- A vertical 25 mm post slides in a fixed housing and is pushed down by a coil spring around it. This part passes the spring's force to the post's lower end.
- Datum: the post's lower end face, which has an M10 thread in its middle.
- Spring: 58 mm outside, 50 mm inside, its lower end level with the datum. It pushes with up to 300 N and must stay centred.
- The housing's lower end is a ring, 35 to 42 mm in diameter, 20 mm above the datum at rest. When the post has risen 15 mm, the part must meet it and stop the travel, with up to 700 N.
- Room: 40 mm around the axis, and 20 mm below the datum including any screw head.
- Dry floor dust; 240 needed yearly.

Everything here is round and on one axis, so this is a turned piece. Free-cutting steel is strong enough and quick to turn; zinc plating keeps rust off near the floor.

A 60 mm disc, 8 mm thick, carries the 58 mm spring. A pilot of 49 mm stands up inside the spring with 0.5 mm to spare all round. The pilot is 5 mm high because 20 − 15 = 5: its top meets the housing exactly at the end of the travel, so no separate stop is needed.

The post's end sits in a 25.2 mm bore in the pilot, which centres the seat. One M10 screw through an 11 mm hole holds it from below. Disc and screw head together take 18 mm of the 20 mm.

At the edge of the 16 mm screw head, spring and stop together bend the disc with about 14 N m, or 25 MPa.

The part in CadQuery (millimetres):

```python
"""Spring seat. Its pilot centres the spring and is the upward stop. A jack closes the spring, round a mandrel, while its screw goes in."""

import cadquery as cq

CLEAR = {3: 3.4, 4: 4.5, 5: 5.5, 6: 6.6, 8: 9, 10: 11}  # clearance holes; a hole of a thread's own size is tapped
LEAD_IN = 0.5
TRAVEL = 15
POST_D = 25
CARRIAGE_Z = 187
HOUSING_L = 102
HOUSING_FLANGE_T = 10
HOUSING_Z = CARRIAGE_Z - TRAVEL - HOUSING_L
SHELF_Z = 153
PEEL_T = 2
HOUSING_TOP = SHELF_Z - PEEL_T  # top of its flange
PRELOAD_H = 11
PRELOAD_RANGE = 8
HOUSING_RELIEF = 3
PRELOAD_Z = HOUSING_TOP - HOUSING_FLANGE_T - HOUSING_RELIEF - PRELOAD_H - PRELOAD_RANGE
SPRING_FITTED = 69
SEAT_Z, SEAT_D, SEAT_T, SEAT_PILOT = PRELOAD_Z - SPRING_FITTED, 60, 8, 49

SEAT_PILOT_H = HOUSING_Z - TRAVEL - SEAT_Z

bore = POST_D + 0.2
seat = (
    cq.Workplane("XY")
    .circle(SEAT_D / 2)
    .extrude(-SEAT_T)
    .edges("%CIRCLE")
    .chamfer(LEAD_IN)
    .faces(">Z")
    .workplane()
    .circle(SEAT_PILOT / 2)
    .circle(bore / 2)
    .extrude(SEAT_PILOT_H)
    .faces(">Z")
    .edges()
    .chamfer(LEAD_IN)
    .faces(">Z")
    .workplane()
    .hole(CLEAR[10])
)

result = seat
```
